Two of these join the low end of a vibrating trough to its rubber mounts.

The datum is the centre of the mount's top face:
- The mount is 8 mm across, with an M3 stud 6 mm long.
- The trough's underside is 18.2 mm straight above. It is 1 mm sheet of 316 stainless, curved to a radius of 13 mm, and at that point it tilts 36° from level. On the second mount the tilt is mirrored.
- The joint to the trough is permanent, must hold at 100 Hz and must leave the inside smooth.
- A hand may press down with 100 N.
- The trough comes off with its mounts for washing.

Make twenty a year.

Since the trough is 316 and gets washed, the leg is 316 too: it welds without a filler mismatch and doesn't rust. An 8 mm round bar matches the mount's face, so it only needs sawing and tapping.

The top is cut at 36°, with 18.2 mm on the centre line. A flat cut against the curved trough leaves a gap of about 0.8 mm at its edges, which the weld fills from below; the inside stays untouched. A fitted hollow would cost a milling set-up for nothing.

One piece serves both mounts, because turning it on its axis turns the slope.

The foot is tapped M3, 7 mm deep, for the 6 mm stud. The shortest side is 15.3 mm, so the hole stays well below the cut. 100 N on the bar is about 2 MPa; strength decides nothing here.

The part in FreeCAD (millimetres):

```python
"""Short leg."""

import math
import FreeCAD as App
import Part
from FreeCAD import Vector

PITCH = {2: 0.4, 3: 0.5, 4: 0.7, 5: 0.8, 6: 1.0}
CUP_Y = -5
CHUTE_X, CHUTE_Z, CHUTE_SLOPE = -245, 259.5, 19
CHUTE_L = 120
CHUTE_T = 1
CHUTE_TAPER = 10
CHUTE_LIP_R = 8.5
CHUTE_APEX = CHUTE_L + CHUTE_LIP_R / math.tan(math.radians(CHUTE_TAPER))
LEG_D = 8
BOBBIN_H = 13
BOBBIN_STUD = 6
LONG_LEG, SHORT_LEG = (-210, 15.5), (-151, 7)  # x, and distance from the chute's middle
SHELF_TOP = 197
LEGS = [(x, CUP_Y + side * off) for x, off in (LONG_LEG, SHORT_LEG) for side in (-1, 1)]
CHUTE_PLACE = App.Placement(Vector(CHUTE_X, CUP_Y, CHUTE_Z), App.Rotation(Vector(0, 1, 0), CHUTE_SLOPE))
TROUGH = App.Placement(Vector(CHUTE_APEX, 0, 0), App.Rotation(Vector(0, 1, 0), CHUTE_TAPER - 90))  # the cone's apex, with z along its axis


def tapped(d, depth):
    """Blind thread, drilled three pitches deeper."""
    thread = Part.makeCylinder(d / 2, depth)
    drill = Part.makeCylinder((d - PITCH[d]) / 2, depth + 3 * PITCH[d])
    return thread.fuse(drill)


def trough_cone(grown=0):
    """The apex and axis of the cone that the trough's inside lies on, or of one that is so much larger."""
    cone = CHUTE_PLACE * TROUGH
    apex = cone.multVec(Vector(0, 0, -grown / math.sin(math.radians(CHUTE_TAPER))))
    return apex, cone.Rotation.multVec(Vector(0, 0, 1))


def leg_top(x, y):
    """Where a leg meets the trough's underside: its length and the mitre."""
    apex, axis = trough_cone(CHUTE_T)
    cos2 = math.cos(math.radians(CHUTE_TAPER)) ** 2

    # the lower of the two points where the leg's centre line crosses the cone
    flat = Vector(x - apex.x, y - apex.y, 0)
    along = flat.dot(axis)
    a = cos2 - axis.z ** 2
    b = along * axis.z
    c = cos2 * flat.dot(flat) - along ** 2
    rise = (b - math.sqrt(b ** 2 - a * c)) / a

    touch = flat + Vector(0, 0, rise)  # from the apex
    outward = touch * cos2 - axis * touch.dot(axis)
    length = apex.z + rise - (SHELF_TOP + BOBBIN_H)
    return length, math.degrees(math.acos(-outward.z / outward.Length))


place = LEGS[2]

length, mitre = leg_top(*place)
leg = Part.makeCylinder(LEG_D / 2, length + LEG_D)
waste = Part.makeBox(4 * LEG_D, 4 * LEG_D, 4 * LEG_D, Vector(-2 * LEG_D, -2 * LEG_D, 0))
mitre_place = App.Placement(Vector(0, 0, length), App.Rotation(Vector(0, 1, 0), mitre))
leg = leg.cut(waste.transformed(mitre_place.toMatrix()))
leg = leg.cut(tapped(3, BOBBIN_STUD + 1))

result = leg.removeSplitter()
Part.show(result)
```
